To wake a toy robot, a child presses this button on the back of its head, and the push must reach a switch deep inside. Measured from the top of the switch's 3.5 mm plunger, which stands 6 mm out of its body, a guide hole 4.5 mm across begins at 13 mm with a mouth flared to 5.2 mm, and the outside of the head is at 20.1 mm on the axis; a speaker ring nearby leaves 6.3 mm across for anything below the guide. The switch takes 1.6 N and moves 0.25 mm, the button must not come out through the hole, and 100,000 a year go into toys for indoor use.

A 4 mm shank runs in the guide and ends 20.9 mm above the plunger, so it stands 0.8 mm out of the head on its axis. Its edge is rounded by 0.8 mm for the finger.

Below the guide it steps out to a 5.3 mm shoulder, wider than the flared mouth, so it cannot be pulled out of a closed head. The shoulder sits 0.5 mm under the guide, and pressing moves it away, so it never limits the 0.25 mm travel.

The foot grips 3 mm of the plunger with a bore of 3.45 mm on 3.5 mm, and a chamfer leads it on. It then stays put while the head is closed over it. The piece is 23.9 mm long and would sink if solid, so a 2.7 mm core runs up to 1.2 mm below the shoulder. If it ended there, the 4 mm shank above it would be solid for 9.6 mm, and its end, the one face that shows, could sink. So a narrower core, 1.6 mm across and tapering to 1.4 mm, runs on to 1.5 mm below the top, which leaves a wall of 1.2 mm. White ABS, moulded and parted at the foot, keeps the seam out of sight.

CAD program (FreeCAD, mm):

```python
"""Button, with z = 0 at its shoulder, 12.5 mm above the top of the plunger, and +z out of the head.

BUTTON_Z and BUTTON_TOP are heights above the parting plane of the head, which lies 0.5 mm below the top of the plunger.
"""

import math
import FreeCAD as App
import Part
from FreeCAD import Vector

SLIGHT = 0.7
BOARD_Z, BOARD_T = 10, 1  # the switch's board: depth of its far face below the parting plane of the head, and its thickness
SWITCH_H = 9.5
SWITCH_BUTTON = 3.5
BUTTON_D = 4
BUTTON_TOP = 21.4
BUTTON_FLANGE = 5.3
BUTTON_CORE = 2.7
SHANK_CORE, BUTTON_END = 1.6, 1.5  # the core runs on up the shank, to this far below the top, so that the face that shows doesn't sink
BUTTON_Z = 13
BUTTON_GRIP, BUTTON_TIGHT = 3, 0.05  # it is pressed onto the plunger of the switch


def tan(degrees):
    return math.tan(math.radians(degrees))


def turned(profile):
    """A round solid about z, from its profile (radius, height)."""
    ends = [(0, p[1]) for p in (profile[-1], profile[0])]
    points = [Vector(r, 0, h) for r, h in (*profile, *ends)]
    face = Part.Face(Part.makePolygon(points + points[:1]))
    return face.revolve(Vector(0, 0, 0), Vector(0, 0, 1), 360)


BUTTON_L = BUTTON_Z + BOARD_Z - BOARD_T - SWITCH_H  # from its shoulder to the top of the plunger
BUTTON_FOOT = -BUTTON_L - BUTTON_GRIP
BUTTON_HUB = BUTTON_FLANGE - 2 * BUTTON_FOOT * tan(SLIGHT)

top, r, grip = BUTTON_TOP - BUTTON_Z, BUTTON_D / 2, (SWITCH_BUTTON - BUTTON_TIGHT) / 2
button = turned(((r - 0.1, top), (r, 0), (BUTTON_FLANGE / 2, 0), (BUTTON_HUB / 2, BUTTON_FOOT)))
button = button.makeFillet(0.8, [e for e in button.Edges if abs(e.CenterOfMass.z - top) < 0.01])
button = button.cut(turned(((grip + 0.3, BUTTON_FOOT), (grip, BUTTON_FOOT + 0.3), (grip, -BUTTON_L), (BUTTON_CORE / 2, -BUTTON_L), (BUTTON_CORE / 2 - 0.15, -1.2), (SHANK_CORE / 2, -1.2), (SHANK_CORE / 2 - 0.1, top - BUTTON_END))))

result = button
Part.show(result)
```
